In a hand pump for reagent bottles, the filling, outlet, return and vent passages meet in this piece. It bears on a rim of 30 mm bore (height 0, spout to the front) and carries a pinned M35 x 1.5 ring up to 9.3 mm; a glass cylinder with a 40.74 mm foot stands on it at 39.5 mm, sealed by a 40 x 2.5 O-ring under an M46 x 1 jacket whose foot is at 47.3 mm, and a housing of 51.2 mm bore rests on its top at 55 mm. An M12 x 1 filling valve enters from below on the axis and a 4 mm return tube 10 mm in front of it, a valve's 12 and 7 mm spigots from the front at 31 and 20 mm, and an M8 x 1 vent cap from behind at 33 mm, all facing hydrochloric acid, solvents, 0.5 bar, 30 N from the piston and 121 °C steam; 8,000 a year.

Hydrochloric acid rules out ordinary metals, so the block is PTFE. PTFE cannot be injection moulded, so it is turned from rod, then drilled and reamed.

The cylinder's socket is 40.5 mm, a 0.24 mm press fit. At 121 °C it opens by 40.5 × 0.00012 × 100 = 0.49 mm and lets go of the glass. A 44.7 mm gland above it therefore squeezes the O-ring from 2.5 to 1.98 mm, or 21%, and this makes the seal.

A 5 mm passage on the axis joins inlet, cylinder and outlet. The return and vent holes, 10 mm either side of it, open inside the bottle's 30 mm mouth. The outlet port leaves 2.5 mm of PTFE under the cylinder's floor.

Both valve ports are stepped by 0.5 mm on diameter, so the spigots' sealing lands rub only over the last few millimetres of the push. A relief at the top of the M35 thread lets the ring seat on the 51 mm shoulder.

The model, in build123d:

```python
"""Valve block."""

from math import copysign
from build123d import *

CUT = Mode.SUBTRACT
GRIP = 0.2  # interference of push fits that seal
RIM_Z = 223
BLOCK_Z = RIM_Z
HOUSING_Z = 232.3
BLOCK_TOP = 278
FLOOR_Z = 262.5
OUTLET_Z, RETURN_Z, VENT_Z = 254, 243, 256
PIN_D = 3
PIN_L = 14
PIN_Y = 16.8
BLOCK_D, LEAD_IN = 51, 0.6
SPIGOT_D = 35
SPIGOT_RELIEF_D = 33
SPIGOT_RELIEF_W = 2.5
SOCKET_D = 40.5
SOCKET_H = 4.5
GLAND_D = 44.7
GLAND_H = 3
PASSAGE_D = 5
INLET_D, INLET_CORE, INLET_THREAD_H, INLET_H = 12, 11, 9.5, 12.5
OUTLET_D, OUTLET_X, BORE_D = 12, 9, 4
RETURN_D, RETURN_PORT_X, SIDE_X = 7, 17, 10
RETURN_TUBE_D, RETURN_TUBE_BORE, RETURN_SOCKET_H = 4, 3, 8
VENT_D, VENT_CORE, VENT_THREAD_X, VENT_CORE_X, AIR_D = 8, 7, 18, 15, 3
JACKET_THREAD_D = 46
SEAT_FLANGE = 1.5
LAND_STEP = 0.5
LAND_LEAD = 1.6
LAND_L = 3
OUTLET_LAND_X, RETURN_LAND_X = (x + LAND_LEAD + LAND_L for x in (OUTLET_X + SEAT_FLANGE, RETURN_PORT_X + 0.5))
RETURN_BORE = 3.5
UP = (Align.CENTER, Align.CENTER, Align.MIN)


def rod(d, start, end, plane=Plane.XY, d_end=None, mode=Mode.ADD):
    """A cylinder or cone along the plane's normal."""
    with Locations(plane.offset(start)):
        if d_end is None:
            return Cylinder(d / 2, end - start, align=UP, mode=mode)
        return Cone(d / 2, d_end / 2, end - start, align=UP, mode=mode)


def across(z):
    """The plane of a hole along x at that height."""
    return Plane((0, 0, z), x_dir=(0, 1, 0), z_dir=(1, 0, 0))


def from_side(z, to_x):
    """Mouth and depth of a hole in the block's flank that ends at to_x."""
    side = copysign(1, to_x)
    return Plane((side * BLOCK_D / 2, 0, z - BLOCK_Z), z_dir=(-side, 0, 0)), BLOCK_D / 2 - abs(to_x)


def from_below(x, to_z, y=0):
    return Plane((x, y, 0)), to_z - BLOCK_Z


PASSAGES = [(RETURN_TUBE_BORE, *from_below(SIDE_X, RETURN_Z + BORE_D / 2)), (BORE_D, *from_below(-SIDE_X, VENT_Z + BORE_D / 2)),
            (BORE_D, *from_side(OUTLET_Z, 0)), (RETURN_BORE, *from_side(RETURN_Z, SIDE_X)), (AIR_D, *from_side(VENT_Z, -SIDE_X)),
            (PIN_D - GRIP, *from_below(0, BLOCK_Z + PIN_L + 1, PIN_Y))]
PORTS = [(OUTLET_D, *from_side(OUTLET_Z, OUTLET_LAND_X)), (OUTLET_D - LAND_STEP, *from_side(OUTLET_Z, OUTLET_X)),
         (RETURN_D, *from_side(RETURN_Z, RETURN_LAND_X)), (RETURN_D - LAND_STEP, *from_side(RETURN_Z, RETURN_PORT_X))]
VENT_PORT = (VENT_CORE, *from_side(VENT_Z, -VENT_CORE_X))
RETURN_SOCKET = (RETURN_TUBE_D - GRIP, *from_below(SIDE_X, BLOCK_Z + RETURN_SOCKET_H))

shoulder, floor, top = (z - BLOCK_Z for z in (HOUSING_Z, FLOOR_Z, BLOCK_TOP))
gland = floor + SOCKET_H
with BuildPart() as block:
    rod(SPIGOT_D, 0, shoulder - SPIGOT_RELIEF_W)
    rod(SPIGOT_RELIEF_D, shoulder - SPIGOT_RELIEF_W, shoulder)
    rod(BLOCK_D, shoulder, top)
    ends = block.edges().sort_by(Axis.Z)
    chamfer([ends[0], ends[-1]], LEAD_IN)
    # Seats of cylinder, O-ring and jacket
    rod(SOCKET_D, floor, top, mode=CUT)
    rod(SOCKET_D, gland - LEAD_IN, gland, d_end=SOCKET_D + LEAD_IN, mode=CUT)
    rod(GLAND_D, gland, top, mode=CUT)
    rod(JACKET_THREAD_D, gland + GLAND_H, top, mode=CUT)
    # Inlet
    rod(INLET_D, 0, INLET_THREAD_H, mode=CUT)
    rod(INLET_CORE, 0, INLET_H, mode=CUT)
    rod(PASSAGE_D, 0, floor, mode=CUT)
    # Outlet, return, vent and lock pin, each ending in the drill's point
    for d, mouth, depth in (*PASSAGES, *PORTS, VENT_PORT, RETURN_SOCKET):
        rod(d, -1, depth, mouth, mode=CUT)
        rod(d, depth, depth + 0.3 * d, mouth, 0, CUT)
    rod(RETURN_SOCKET[0] + 2 * LEAD_IN, 0, LEAD_IN, RETURN_SOCKET[1], RETURN_SOCKET[0], CUT)
    rod(VENT_D, -BLOCK_D, -VENT_THREAD_X, across(VENT_Z - BLOCK_Z), mode=CUT)

result = block.part
```
